One upright plate in a screw feeder carries the lifting wheel's drive and keeps 12 mm fingers and 5.6 mm screw heads from the gears; 400 a year, indoors. With x from the wheel's axis and z from the base plate's top, at z 80 it holds a 36 mm bearing housing with M4 screws on a 48 mm circle and a gearmotor with a 12 mm boss at x 90 and M3 threads, 3 mm deep, on a 31 mm circle round x 97, and at z 163 a 10 mm bush; M4 screws rise from the base at x −25, 25 and 75. The gear hood behind slopes at 45 degrees from a wall at x −79, z 120 to a ridge at z 185.5 from x −13 to 18, and down to a wall at x 114; the loaded wheel hangs 25 N 46 mm ahead. The left wall is the mains guard's, of 1.5 mm sheet, and its foot lies on the base under the plate, out to x −59. A tie saddle for the air hose sits on the plate's right slope at x 102, z 112, on an M3 screw.

Gear centres, wheel and brush shaft all depend on three bores, so these are milled in one set-up in one 6061 plate.

The plate is 8 mm thick because it stands on M4 threads in its lower edge, with 2 mm of metal on either side. The wheel tips it forward about its front edge: 25 x 46/4 = 290 N, shared by three screws. The threads are 13 mm deep, as aluminium is soft.

The outline follows the hood's left slope and ridge and stands outside it on the right, so the plate closes the hood's whole front. A wing to the left reaches x −77, beside the wall. Its lower edge rises toward 4.5 mm off the base, to clear the wall's foot. The wing's corner is rounded to 8 mm, and the gap that this leaves to foot and wall takes a 4.8 mm ball, still too small for a 5.6 mm screw head to pass.

The motor's screw holes are counterbored 2.5 mm from behind. An M3 x 8 screw then enters 2.5 mm of the motor's 3 mm thread.

CAD program (OpenSCAD, mm):

```openscad
// Bearing plate. Front face at z = 0, y as the height over the floor. It follows the gear guard's outline, and is its front wall.

$fn = 96;
eps = 0.01;

PITCH = [[3, 0.5], [4, 0.7]];
CLEAR = 3.4;  // M3, ISO 273 medium
COUNTERBORE = 6.5;
BASE_Z = 75;
BASE_T = 10;
SHEET = 1.5;
DECK = BASE_Z + BASE_T;
WHEEL_Z = 165;
HOUSING_D = 36;
HOUSING_CIRCLE = 48;
PLATE_T = 8;
PLATE_X = [-35, 118];
PLATE_SHOULDER = 183;
PLATE_SCREW_X = [-25, 25, 75];
PLATE_WING_X = -77;  // the wing reaches over the mains guard's foot to its wall
PLATE_WING_Z = 89.5;
PLATE_R = 8;
MODULE = 1.5;
GEAR_TEETH = 96;
PINION_TEETH = 24;
MOTOR_X = MODULE * (GEAR_TEETH + PINION_TEETH) / 2;
MOTOR_OFF = 7;
MOTOR_CIRCLE = 31;
MOTOR_HOLE = 12.3;
MOTOR_SINK = 2.5;
BRUSH_Z = 248;
BUSH_D = 10;
PLATE_SADDLE = 21;  // up the bearing plate's sloping edge
MAINS_GUARD_X = -79;
MAINS_GUARD_TOP = 204;
GEAR_GUARD_SEAT = MAINS_GUARD_TOP + SHEET / 2;
GEAR_GUARD_TOP = 270.5;
GEAR_GUARD_RIDGE = [MAINS_GUARD_X + GEAR_GUARD_TOP - GEAR_GUARD_SEAT, 18];

function ring_of(diameter, count, start = 0, centre = [0, 0]) =
    [for (k = [0 : count - 1])
        centre + diameter / 2 * [cos(start + 360 * k / count), sin(start + 360 * k / count)]];

// A hole down from the face at z = 0.
module drill(d, depth) {
    translate([0, 0, -depth]) cylinder(d = d, h = depth + eps);
}

// A blind thread, drilled three pitches deeper.
module tap(d, depth) {
    pitch = lookup(d, PITCH);
    drill(d - pitch, depth + 3 * pitch);
    drill(d, depth);
}

module drill_through(places, d) {
    for (p = places) translate(p) drill(d, PLATE_T + eps);
}

MOTOR_RING = ring_of(MOTOR_CIRCLE, 6, 0, [MOTOR_X + MOTOR_OFF, WHEEL_Z]);
MOTOR_SCREWS = [for (k = [0 : 5]) if (k % 3 != 0) MOTOR_RING[k]];
PLATE_PEAKS = [for (i = [1, 0]) [GEAR_GUARD_RIDGE[i], GEAR_GUARD_TOP]];
PLATE_CORNER = [PLATE_X[1], PLATE_SHOULDER];
PLATE_RISE = PLATE_PEAKS[0] - PLATE_CORNER;
PLATE_SLOPE = PLATE_RISE / norm(PLATE_RISE);
PLATE_SADDLE_SEAT = PLATE_CORNER + PLATE_SLOPE * PLATE_SADDLE;

// The two corners on the deck stay sharp.
module outline() {
    foot = [[PLATE_X[0], DECK], [PLATE_X[1], DECK]];
    wing = [for (z = [GEAR_GUARD_SEAT + PLATE_WING_X - MAINS_GUARD_X, PLATE_WING_Z]) [PLATE_WING_X, z]];
    hull() {
        offset(r = PLATE_R) offset(delta = -PLATE_R)
            polygon(concat(foot, [PLATE_CORNER], PLATE_PEAKS, wing));
        polygon(concat(foot, [[0, WHEEL_Z]]));
    }
}

difference() {
    translate([0, 0, -PLATE_T]) linear_extrude(PLATE_T) outline();

    drill_through([[0, WHEEL_Z]], HOUSING_D);
    drill_through(ring_of(HOUSING_CIRCLE, 4, 45, [0, WHEEL_Z]), 4);
    drill_through([[MOTOR_X, WHEEL_Z]], MOTOR_HOLE);
    drill_through([[0, BRUSH_Z]], BUSH_D);

    // motor screws, sunk into the back
    for (p = MOTOR_SCREWS) translate([p[0], p[1], -PLATE_T]) rotate([180, 0, 0]) {
        drill(CLEAR, PLATE_T + eps);
        drill(COUNTERBORE, MOTOR_SINK);
    }

    // deck screws, up into the lower edge
    for (x = PLATE_SCREW_X) translate([x, DECK, -PLATE_T / 2]) rotate([90, 0, 0]) tap(4, 13);

    // saddle screw, square to the sloping edge
    translate([PLATE_SADDLE_SEAT[0], PLATE_SADDLE_SEAT[1], -PLATE_T / 2])
        rotate([0, 90, atan2(-PLATE_SLOPE[0], PLATE_SLOPE[1])]) tap(3, 7.5);
}
```
